In a posable hand's finger joint, this piece straddles a tongue and holds the pin that the tongue turns on. The tongue is a 4.5 mm slice of a 12 mm ball, and its eye grips the pin over 3.5 mm. The pin is 4.09 mm thick and 10 mm long, and must stay still while the tongue turns.

From the pin's axis, the finger segment's socket is 9.2 mm wide along the pin and 7.2 mm high up to 8.5 mm, then 6.1 by 5.1 mm up to 14.5 mm. Round the joint there is a ball-shaped room of 12.5 mm. The joint bends by up to 99 degrees past bevelled rims, is seen from all sides, and carries 0.09 N m. With five in each hand, that makes 25,000 a year.

The cheeks complete the tongue's ball, so the joint looks round in every pose. I mould the fork in ABS, which keeps the pin's hole to ±0.036 mm. The slot is 4.7 mm wide at its middle and opens by 1 degree both ways for the mould.

The pin's hole is 4 mm and blind. It enters through one cheek and stops 4.5 mm past the middle in the other, so one side of the joint stays clean. Less the pin's lead-ins, the cheeks grip it over 4.3 mm against the eye's 3.5, so with equal holes the tongue slips first. But the eye's hole varies by ±0.036 mm too. With the fork's hole at its widest and the eye's at its narrowest, length times interference is 4.3 × 0.054 = 0.23 mm² in the cheeks against 3.5 × 0.126 = 0.44 in the eye, and a plain pin turns in the fork. So I ask the pin's designer for six lengthwise ribs, 0.2 mm high and 2 mm long, next to the lead-in at the end that goes in last: they bite into the cheek that it enters by, and never reach the eye. An eye that just carries the 90 N mm at its loosest drags with 90 × 0.126 / 0.054 = 210 N mm at its tightest. The loosest cheeks hold 210 × 0.23 / 0.44 = 110 of that, and the ribs' flanks take the other 100 at 100 / (2.1 × 6 × 0.2 × 2) = 20 MPa, about half of what ABS yields at. The fork's hole stays plain, since the ribs cut their own grooves.

A 9 by 7 mm collar seats on the socket's step. Behind it a 6 by 5 mm peg is cemented in, and its flats keep the hinge square to the finger. The peg is the weakest section: 90 N mm / (6 × 5²/6) = 3.6 MPa, or about 4 MPa with its rounded corners. Towards the axis the collar narrows in a wedge, to stay behind the rims.

The part in CadQuery (millimetres):

```python
"""Medium fork."""

from math import radians, tan
import cadquery as cq

SLICE_PLAY = 0.2  # between the cheeks of a fork and its tongue
LEAD_IN = 0.5
DRAFT = 1
FAR = 60  # reach of a cut that goes right through
HINGE_PIN_D = 4  # of its holes
BALL, SLICE, FLOOR = 12, 4.5, 4.5
COLLAR, PEG = (9, 7, 8.5), (6, 5, 14)
TENON_CORNER, COLLAR_WEDGE = 1, 38  # toward the axis a collar narrows at this angle, to stay behind the rims
SLOT_FLOOR = 0.2  # beyond the ball


def tenon(start, wide, high, end):
    return (
        cq.Workplane("YZ", origin=(start, 0, 0))
        .rect(wide, high)
        .extrude(end - start)
        .edges("|X")
        .fillet(TENON_CORNER)
        .faces(">X")
        .edges()
        .chamfer(LEAD_IN)
    )


rise = FAR * tan(radians(COLLAR_WEDGE))
wedge = cq.Workplane("XZ").polyline([(0, 0), (FAR, -rise), (FAR, rise)]).close().extrude(FAR, both=True)
collar = tenon(0, *COLLAR).intersect(wedge)
peg = tenon(BALL / 2, *PEG)
cheeks = cq.Workplane("XZ").sphere(BALL / 2)  # the cheeks

# half of the slot, widening away from the middle
slot_width = SLICE + SLICE_PLAY
spread = 2 * BALL * tan(radians(DRAFT))
slot = (
    cq.Workplane("XY", origin=(BALL / 2 + SLOT_FLOOR - FAR / 2, 0, 0))
    .rect(FAR, slot_width)
    .workplane(offset=BALL)
    .rect(FAR + spread, slot_width + spread)
    .loft(ruled=True)
)

# plain: the pin's ribs cut their own grooves
pin_hole = cq.Workplane("XZ", origin=(0, FLOOR, 0)).circle(HINGE_PIN_D / 2).extrude(FAR)

result = collar.union(peg).union(cheeks).cut(slot).cut(slot.mirror("XY")).cut(pin_hole)
```
